Design the terminal that clamps one feeder wire to a flat copper conductor in a 100 A indoor panelboard. Three sit on phase bars, one on the neutral conductor.

- Wire: 6 AWG to 2/0 stranded, the largest about 10.6 mm across. It enters parallel to the conductor and is clamped from the front with a hand tool.
- Datum: the fixing bolt's axis, on the conductor's face. The bolt is 1/4-20, with a conical washer 14 mm across.
- A peg on the conductor, 5 mm across and 1.5 mm high, stands 20 mm from the bolt, toward the incoming wire. It is there to resist turning.
- At the neutral position, two insulating cheeks leave a space 20.4 mm wide.
- Current: 100 A continuous; terminals at most 50 K above the room.
- Quantity: 16,000 a year.

One lug has to suit every wire from 6 AWG to 2/0 and fit a 20.4 mm space, so it is 20 mm wide. An L section gives a low tang for the bolt and a tall body for the wire. At 16,000 a year it pays to extrude that section in aluminium, saw it into 20 mm slices, then drill, tap and tin them.

The 13 mm bore accepts a 2/0 wire of about 10.6 mm and leaves 3.5 mm of wall on each side. A 1/2-20 hole from the top has 12.5 mm of metal above the bore for its thread. The thread continues past the bore's middle, so the screw can follow a small wire down.

The tang is 18 mm long and 6 thick. Its bolt hole is 9 mm from the body, which clears the washer's 7 mm radius. Even if the tang carried all the current, it would see 100 / (13.4 x 6) = 1.2 A/mm2 beside the hole. A blind hole underneath, 5.2 mm wide and 2 deep, fits over the peg.

The model, in FreeCAD:

```python
"""Lug. Set-screw lug cut from an L section; the wire enters from +Y. Origin: under the hole in its tang."""

import math
import FreeCAD as App
import Part
from FreeCAD import Vector

UNF_HALF = (12.7, 1.27)
TAP_DRILLS, DRILL_POINT = {UNF_HALF: 11.5}, 140
CLEAR_QUARTER = 6.6
LUG_W = 20
LUG_H = 33
LUG_BODY = 22
LUG_TANG = 18
LUG_TANG_T = 6
LUG_R = 1
LUG_BORE = 13
LUG_BORE_Z = 14
LUG_MOUTH = 0.6
PEG_HOLE = (5.2, 2)
PEG_OFF = (LUG_TANG + LUG_BODY) / 2
DRILL_OVER = 0.3  # the tap drill's point dimples the floor of a wire hole
LUG_DRILL_END = LUG_BORE_Z - LUG_BORE / 2 - DRILL_OVER
LUG_THREAD_END = LUG_DRILL_END + 4


def outline(points, x=0):
    """Face in the YZ plane at x, from (y, z) points."""
    corners = [Vector(x, y, z) for y, z in points]
    return Part.Face(Part.makePolygon(corners + corners[:1]))


def binding_holes(thread, places, drill_end, thread_end, top):
    """Holes for wire binding screws, drilled until the point meets the wire hole's floor and tapped as far as a tap goes."""
    drill, major = TAP_DRILLS[thread] / 2, thread[0] / 2
    shoulder = drill_end + drill / math.tan(math.radians(DRILL_POINT / 2))
    profile = outline([(0, drill_end), (drill, shoulder), (drill, thread_end), (major, thread_end), (major, top), (0, top)])
    hole = profile.revolve(Vector(0, 0, 0), Vector(0, 0, 1), 360)
    return [hole.translated(Vector(x, y, 0)) for x, y in places]


LUG_BACK = LUG_TANG / 2 + LUG_BODY
LUG_SECTION = [(-LUG_TANG / 2, 0), (LUG_BACK, 0), (LUG_BACK, LUG_H), (LUG_TANG / 2, LUG_H), (LUG_TANG / 2, LUG_TANG_T), (-LUG_TANG / 2, LUG_TANG_T)]

lug = outline(LUG_SECTION, -LUG_W / 2).extrude(Vector(LUG_W, 0, 0))
lug = lug.makeFillet(LUG_R, [e for e in lug.Edges if e.BoundBox.XLength > LUG_W / 2])

lug = lug.cut(Part.makeCylinder(LUG_BORE / 2, LUG_BACK, Vector(0, 0, LUG_BORE_Z), Vector(0, 1, 0)))
mouth = [e for e in lug.Edges if isinstance(e.Curve, Part.Circle) and abs(e.CenterOfMass.y - LUG_BACK) < 0.01]
lug = lug.makeChamfer(LUG_MOUTH, mouth)

for hole in binding_holes(UNF_HALF, [(0, PEG_OFF)], LUG_DRILL_END, LUG_THREAD_END, LUG_H):
    lug = lug.cut(hole)
lug = lug.cut(Part.makeCylinder(PEG_HOLE[0] / 2, PEG_HOLE[1], Vector(0, PEG_OFF, 0)))
lug = lug.cut(Part.makeCylinder(CLEAR_QUARTER / 2, LUG_TANG_T))

result = lug.removeSplitter()
Part.show(result)
```
